Each finger of a prosthetic hand needs a stiff core under its soft skin. A hand has two alike, so 1,200 are needed a year. Points are from the finger's pivot, in its plane of motion.
- Spindle: a 3.98 mm spigot at (0, 0), 4.2 mm long.
- Driving pin: a 4.98 mm spigot at (7.7, 12.3), 4.2 mm long. M3 nuts on 7 mm washers clamp the core at both.
- A fixed wall ends 5 mm below the pivot. The root must clear it while the finger turns 50°: from the place drawn, 11° towards the thumb and 39° away from it.
- The skin covers the finger from 24 mm above the pivot. Its blunt end lies at x = 53.8, between y = 64 and 70, and should yield by 1 mm before the core is felt.
- Proof load: 222 N at (34, 57), backwards or sideways out of the plane, without a lasting bend.
- The fingers are moved quickly, so they should be light.

Sideways the core is a flat spring, and that load settles the material. The force acts 52 mm from the driving pin, where the hole leaves about 9.1 mm of width. At 4.76 mm thick the section has 9.1 × 4.76²/6 = 34 mm³, so it sees 222 × 52 / 34 = 340 MPa. 6061-T6 would stay bent, as it yields at about 275; 7075-T6 yields at about 500.

The thickness is also 0.56 mm more than the spigots' length, so the nuts clamp the core itself.

A flat outline with two holes is quickly cut by water jet. A laser would melt the edge, and 7075 is prone to crack as it sets again. Both holes are then reamed in one jig, because their spacing sets the finger's angle.

The root is round, 4.5 mm in radius, and passes the wall with half a millimetre to spare. Its toe, on the thumb's side, reaches 7.7 mm from the pivot, but comes no lower than 4.2 mm below it with the finger shut. From there the core widens to about 14 mm at the driving pin, then narrows and curves over towards the thumb. It ends at x = 51.6, which leaves 2.2 mm of skin in front of it.

The model, in CadQuery:

```python
"""Finger core."""

import math
import cadquery as cq


def polar(radius, angle, centre=(0, 0)):
    return centre[0] + radius * math.cos(math.radians(angle)), centre[1] + radius * math.sin(math.radians(angle))


def heading(a, b):
    return math.degrees(math.atan2(b[1] - a[1], b[0] - a[0]))


FINGER_CRANK = polar(14.5, 58)
FINGER_T = 4.76
FINGER_CIRCLES = [(0, 0, 4.5), (5.6, -1.2, 2), (13.6, 5.4, -4), (*FINGER_CRANK, 4.8), (15.3, 19, -4), (19.6, 38.6, -3), (36.4, 53.8, -3),
                  (50.4, 63.4, 1.2), (50.2, 65.4, 1.2), (35, 59.4, 2), (10.7, 41.8, 2), (4.4, 24, 3)]
SPIGOT_D = 4
CROSS_PIN_D = 5


def closed(arcs):
    """An outline bounded by arcs (start, middle, end), with straight lines between them."""
    first_start, first_middle, first_end = arcs[0]
    outline = cq.Workplane("XY").moveTo(*first_start).threePointArc(first_middle, first_end)
    for start, middle, end in arcs[1:]:
        outline = outline.lineTo(*start).threePointArc(middle, end)
    return outline.close()


def belted(circles):
    """The outline that runs anticlockwise round circles (x, y, radius); a negative radius is a hollow."""
    normals = [heading(a, b) - math.degrees(math.acos((a[2] - b[2]) / math.dist(a[:2], b[:2]))) for a, b in zip(circles, circles[1:] + circles[:1])]
    arcs = []
    for (x, y, radius), coming, going in zip(circles, normals[-1:] + normals, normals):
        turn = (going - coming) % 360 if radius >= 0 else -((coming - going) % 360)
        arcs.append([polar(radius, coming + turn * part, (x, y)) for part in (0, 0.5, 1)])
    return closed(arcs)


result = (
    belted(FINGER_CIRCLES)
    .moveTo(0, 0)
    .circle(SPIGOT_D / 2)
    .moveTo(*FINGER_CRANK)
    .circle(CROSS_PIN_D / 2)
    .extrude(FINGER_T / 2, both=True)
)
```
